- This part joins a robot's lifting arm to its vertical guide and lift screw.
- Datum: the centre of the guide runner's mounting face. "Front" is towards the arm.
- Runner: 45.4 mm high, 27 mm wide, with a reference edge on its left and four M3 threads, 3.5 mm deep, on a 20 mm square.
- Screw: 8 mm, axis 15 mm in front. Its nut has a barrel 10.2 x 15 mm and, on top, a 22 mm flange with screw holes 8 mm before and behind the axis.
- Arm bracket: two legs bear 28 mm in front, 13 to 21 mm from the middle. Their M3 holes are 16.5 mm out, 14.5 mm below and 22.5 mm above centre.
- Sensor flag: lies flat against the right side, 21 mm from the middle. Its two M3 screws are 8 mm in front, 1.5 and 19.5 mm above centre.
- Rubber stops: 235 mm apart, for a 180 mm stroke.
- A fixed strip passes 32.5 mm in front.
- Loads, 116 mm in front: a 20 N hand push; an estimated 80 N from a stalled lift.
- 5 to 40 °C, 400 a year.

Stops 235 mm apart and a 180 mm stroke leave 55 mm for the height. The width is 42 mm, which puts the flag in its plane and gives both legs a full footing. I mill the block from 6061 aluminium, 28 mm deep from runner to legs.

A shoulder 1.5 mm high lies against the runner's reference edge, so the carriage is squared by a machined face and not by screw clearance. The arm bracket has only its M3 screws, in 3.4 mm holes, so it must be set square as they are tightened.

The runner's screws must go in from the front, past the lift screw. They sit in 6 mm counterbores, 23 mm deep, which leave 1.7 mm of wall to the nut's bore. The last 5 mm is clamped, so an M3 x 8 screw enters the runner by 3 mm of its 3.5. With the arm blocked, 80 x (116 - 15) = 8080 N mm puts at most 404 N on two screws.

The nut's bore is 10.6 mm, 0.2 mm clear all round, so the nut can settle on the screw's line before it is tightened. The bore runs right through for the screw.

CAD program (CadQuery, mm):

```python
"""Z carriage: x to the right from the carriage's own middle, y to the back and z up in the robot's coordinates. The brief's datum is at (0, 220, 141.5)."""

import cadquery as cq

SPINE_Y = (232, 242)
RAIL_SINK = 1
SHOULDER = 1.5
RUNNER_W = 27
RUNNER_H = 13
RUNNER_HOLES = 20
SCREW_Y = 205
Z_RUNNER = 141.5
Z_CARRIAGE_L = 55
Z_CARRIAGE_Y = 192
NUT_BORE = 10.6
Z_ENDS = (Z_RUNNER - Z_CARRIAGE_L / 2, Z_RUNNER + Z_CARRIAGE_L / 2)
BRACKET_W = 42
PITCH = {2: 0.4, 3: 0.5, 4: 0.7, 5: 0.8}
CLEAR = {2: 2.4, 3: 3.4, 4: 4.5}
BOTH = (-1, 1)

Z_FLAG_HOLES = [(212, z) for z in (143, 161)]
NUT_HOLES = [(0, SCREW_Y + side * 8) for side in BOTH]
LEG_HOLES = [(side * 16.5, z) for z in (127, 164) for side in BOTH]


def block(x, y, z):
    return cq.Workplane(origin=(x[0], y[0], z[0])).box(x[1] - x[0], y[1] - y[0], z[1] - z[0], centered=False)


def tapped(body, plane, points, d, depth):
    """Blind threads, with the tap drill three pitches deeper."""
    return (
        body.copyWorkplane(plane)
        .pushPoints(points)
        .cboreHole(d - PITCH[d], d, depth, depth + 3 * PITCH[d])
    )


def counterbored(body, plane, points, d, depth, grip):
    """Clearance holes for ISO 4762 screws, which clamp the last of the depth."""
    return (
        body.copyWorkplane(plane)
        .pushPoints(points)
        .cboreHole(CLEAR[d], 1.5 * d + 1.5, depth - grip, depth)
    )


back = SPINE_Y[0] + RAIL_SINK - RUNNER_H
front = cq.Workplane("XZ", origin=(0, Z_CARRIAGE_Y, 0))
top = cq.Workplane("XY", origin=(0, 0, Z_ENDS[1]))
side_face = cq.Workplane("YZ", origin=(BRACKET_W / 2, 0, 0))
runner_holes = [(i * RUNNER_HOLES / 2, Z_RUNNER + j * RUNNER_HOLES / 2) for i in BOTH for j in BOTH]

carriage = block((-BRACKET_W / 2, BRACKET_W / 2), (Z_CARRIAGE_Y, back), Z_ENDS)
carriage = carriage.union(
    block((-BRACKET_W / 2, -RUNNER_W / 2), (back, back + SHOULDER), Z_ENDS)  # for the runner's reference edge
)
carriage = counterbored(carriage, front, runner_holes, 3, back - Z_CARRIAGE_Y, 5)
carriage = carriage.copyWorkplane(top).pushPoints([(0, SCREW_Y)]).hole(NUT_BORE, Z_CARRIAGE_L)
carriage = tapped(carriage, front, LEG_HOLES, 3, 8)
carriage = tapped(carriage, top, NUT_HOLES, 3, 8)
carriage = tapped(carriage, side_face, Z_FLAG_HOLES, 3, 6)

result = carriage
```
